Design the still tube that leads a cable harness up through a robot's turning elbow. Zero: elbow axis, floor of the cup above the joint.

The harness, 8.5 thick, comes from below, is tied to your piece at the top, then winds down round it in the cup and leaves near the floor. The cup is 92 inside and turns ±170° at up to 350°/s; a lid lies 37 above its floor.

On the way up the tube passes:
- a holding plate, z -73 to -70, hole 18 with a flat 7.9 from the axis;
- the reducer's input shaft with its pulley and screws, 19.8 wide inside at the narrowest, z -68.2 to -14, at 3,000 rpm;
- the upper link, bore 18, z -12 to -6, turning with the cup;
- the cup's floor, bore 20.

The plate must hold it against turning and lifting. Nothing may chafe the harness. No grease is allowed near it. 400 a year.

The harness and the turning link both rub on this piece, and dry acetal slides on both. I turn it from bar in one piece with its drum.

The tube is 17.8 outside, so it runs with 0.1 mm of play in the link's bore and stays 1 mm clear of the fast input shaft and its pulley. Its 13 mm bore passes the 8.5 mm harness. At the lower end a flat 7.8 from the axis keys it in the plate; the flat's step rests on the plate, and a groove below takes a circlip.

The drum is 40 across and starts 1 mm above the cup's floor. That leaves a ring 26 wide for the windings. The bore opens into a bowl of 34 with a mouth rounded to 9, so the harness bends over no edge there.

Above the drum the head is milled away except for one post, about 8 thick, with a hole for an M3 tie mount. It ends 4 below the lid.

As drawn, the milling leaves edges that chafe the harness: a sharp 41° lip round the drum's rim and a sharp 54° corner on each side of the post. The harness bends round them and rubs there as the cup turns, so before the piece is made the post's two corners must be rounded to 2 mm, and the rim's edges, inside and out, to 1 mm.

The model, in FreeCAD:

```python
"""Elbow hollow shaft. Stands still with the lower link. The harness rises through its head, is tied to the post there, and winds down round the drum.
z = 0 is the drum's underside, 1 above the cup's floor; UPPER_Z and BRIDGE_Z are heights above the robot's floor."""

import math
import FreeCAD as App
import Part
from FreeCAD import Vector

UPPER_Z = 796
UPPER_FLOOR = 9
QUILL_D, QUILL_BORE, QUILL_LENGTH = 18, 13, 77
QUILL_PLAY = 0.2
CUP_FLOOR = 6
DRUM_Z = UPPER_Z + UPPER_FLOOR + CUP_FLOOR + 1
DRUM_D, DRUM_BOWL, DRUM_FLOOR, DRUM_H, DRUM_HEAD_D, POST_X, POST_TOP = 40, 34, 10, 17, 54, (16, 25), 32  # the head of the elbow's hollow shaft
BRIDGE_Z = (738, 741)
QUILL_FLAT = 7.8
CIRCLIP_BORE = 17
CIRCLIP_GROOVE = 1.3


def outline(corners):
    """A polygon through (u, v) or (u, v, radius)."""
    points = [Vector(c[0], 0, c[1]) for c in corners]
    ends, arcs = [], []
    for i, corner in enumerate(corners):
        point = points[i]
        radius = corner[2] if len(corner) == 3 else 0
        if not radius:
            ends.append((point, point))
            arcs.append(None)
            continue
        back = (points[i - 1] - point).normalize()
        ahead = (points[(i + 1) % len(points)] - point).normalize()
        half = back.getAngle(ahead) / 2
        start = point + back * (radius / math.tan(half))
        end = point + ahead * (radius / math.tan(half))
        middle = point + (back + ahead).normalize() * (radius / math.sin(half) - radius)
        ends.append((start, end))
        arcs.append(Part.Arc(start, middle, end).toShape())
    edges = []
    for i, arc in enumerate(arcs):
        edges.append(Part.LineSegment(ends[i - 1][1], ends[i][0]).toShape())
        if arc:
            edges.append(arc)
    return Part.Face(Part.Wire(edges))


def box(xs, ys, zs):
    return Part.makeBox(xs[1] - xs[0], ys[1] - ys[0], zs[1] - zs[0], Vector(xs[0], ys[0], zs[0]))


def span(half):
    return (-half, half)


def turned(profile):
    """Revolves (radius, z) about z."""
    return outline(profile).revolve(Vector(0, 0, 0), Vector(0, 0, 1), 360)


def quill_tube():
    """The free end of a hollow shaft of acetal, which keeps the harness off the wave generator."""
    outer = (QUILL_D - QUILL_PLAY) / 2
    return [(QUILL_BORE / 2, -QUILL_LENGTH, 0.8), (outer, -QUILL_LENGTH, 0.3), (outer, 0)]


def elbow_shaft_blank():
    return turned([(QUILL_BORE / 2, DRUM_FLOOR, 9), *quill_tube(), (DRUM_D / 2, 0, 1), (DRUM_D / 2, DRUM_H - 2, 3),
                   (DRUM_HEAD_D / 2, DRUM_H + 4, 3), (DRUM_HEAD_D / 2, POST_TOP), (DRUM_BOWL / 2, POST_TOP), (DRUM_BOWL / 2, DRUM_FLOOR, 1)])


bridge_under, bridge_top = (z - DRUM_Z for z in BRIDGE_Z)
part = elbow_shaft_blank()
for xs in ((-DRUM_D, POST_X[0]), (POST_X[1], DRUM_D)):
    part = part.cut(box(xs, span(DRUM_D), (DRUM_H, POST_TOP)))

# M3 for the tie mount
part = part.cut(Part.makeCylinder(3 / 2, POST_X[1] - POST_X[0], Vector(POST_X[1], 0, POST_TOP - 6), Vector(-1, 0, 0)))

part = part.cut(box((QUILL_FLAT, DRUM_D), span(DRUM_D), (-QUILL_LENGTH, bridge_top)))

groove_at = Vector(0, 0, bridge_under - CIRCLIP_GROOVE)
groove = Part.makeCylinder(DRUM_D / 2, CIRCLIP_GROOVE, groove_at).cut(Part.makeCylinder(CIRCLIP_BORE / 2, CIRCLIP_GROOVE, groove_at))
part = part.cut(groove)

result = part.removeSplitter()
Part.show(result)
```
